A drone's camera unit hangs from a fixed plate on four of these, which keep the rotors' vibration out of the picture.

- The hanging mass is 28 g in all. The rotors shake at 90 Hz, and no more than an eighth of that may reach the camera.
- The lower, hanging plate is 1.4 mm thick and the upper, fixed one 0.91 mm. The gap between them is 5.3 mm. Both have 3.2 mm holes on one axis.
- The part must hold in both holes without screws or glue, and be fitted by hand.
- A separate catch takes the load of a drop, so the part need not survive one alone.
- 0 to 40 °C outdoors, with the same softness throughout.

Quantity: 400,000 a year.

To pass an eighth at 90 Hz, the unit must bounce below 90 / 3 = 30 Hz. I aim at 27 Hz, which asks for 0.028 x (2π x 27)² ≈ 0.8 N/mm, or 0.2 N/mm for each of four.

A solid 3.2 mm post of soft silicone across the gap gives about 1.1 x 8 / 5.3 = 1.7 N/mm. The unit would then bounce near 80 Hz, almost in step with the rotors. So the middle is a hollow ball, 7.2 mm across and 3 high with a 0.65 mm wall, that flexes instead of stretching. Its rate is to be tested.

Silicone of 30 Shore A hardly changes between 0 and 40 °C. At each end a 3.2 mm neck sits in the hole between two 4.8 mm collars. The upper end is a closed, tapered tip: a blunt rod in the 2.1 mm bore pushes it through the plate.

It is compression moulded round a core. The bore must stretch to nearly three times its width to strip off, which such soft silicone allows.

The part in build123d (millimetres):

```python
"""Isolator; z = 0 is the underside of the lower plate, the mount. A hollow ball meant to give 0.2 N/mm in 30 Shore A, at which the camera unit bounces at 27 Hz and feels a tenth of the rotors' 90 Hz. A blunt rod pushes its closed tip through the upper plate, the carrier"""

from build123d import *

MOUNT_Z = (41.3, 42.7)
ISOLATOR_NECK = 3.2
ISOLATOR_D = 4.8
ISOLATOR_BORE = 2.1
BALL = (7.2, 3, 0.65)
CARRIER = (63.7, 88, 15.4, 48, 0.91)
CARRIER_TOP = sum(CARRIER[3:])
SIDE = Plane((0, 0, 0), x_dir=(1, 0, 0), z_dir=(0, -1, 0))  # outlines in (x, z), drawn toward -y

low, high, top = MOUNT_Z[1] - MOUNT_Z[0], CARRIER[3] - MOUNT_Z[0], CARRIER_TOP - MOUNT_Z[0]
neck, r, bore, (ball, tall, wall), mid = ISOLATOR_NECK / 2, ISOLATOR_D / 2, ISOLATOR_BORE / 2, BALL, (low + high) / 2
with BuildPart() as isolator:
    with BuildSketch(SIDE):
        with BuildLine():
            Polyline((bore, mid - tall / 2 + wall), (bore, -1.2), (neck, -1.2), (r, -0.4), (r, 0), (neck, 0), (neck, low), (r, low), (r, low + 0.6), (neck, low + 0.7), (neck, mid - tall / 2))
            ThreePointArc((neck, mid - tall / 2), (ball / 2, mid), (neck, mid + tall / 2))
            Polyline((neck, mid + tall / 2), (neck, high - 0.7), (r, high - 0.6), (r, high), (neck, high), (neck, top), (r, top), (r, top + 0.4), (neck, top + 0.9), (0.8, top + 2.4), (0, top + 2.4),
                     (0, top + 1.6), (0.5, top + 1.6), (bore, top + 0.6), (bore, mid + tall / 2 - wall), (neck, mid + tall / 2 - wall))
            ThreePointArc((neck, mid + tall / 2 - wall), (ball / 2 - wall, mid), (neck, mid - tall / 2 + wall))
            Line((neck, mid - tall / 2 + wall), (bore, mid - tall / 2 + wall))
        make_face()
    revolve(axis=Axis.Z)

result = isolator.part
```
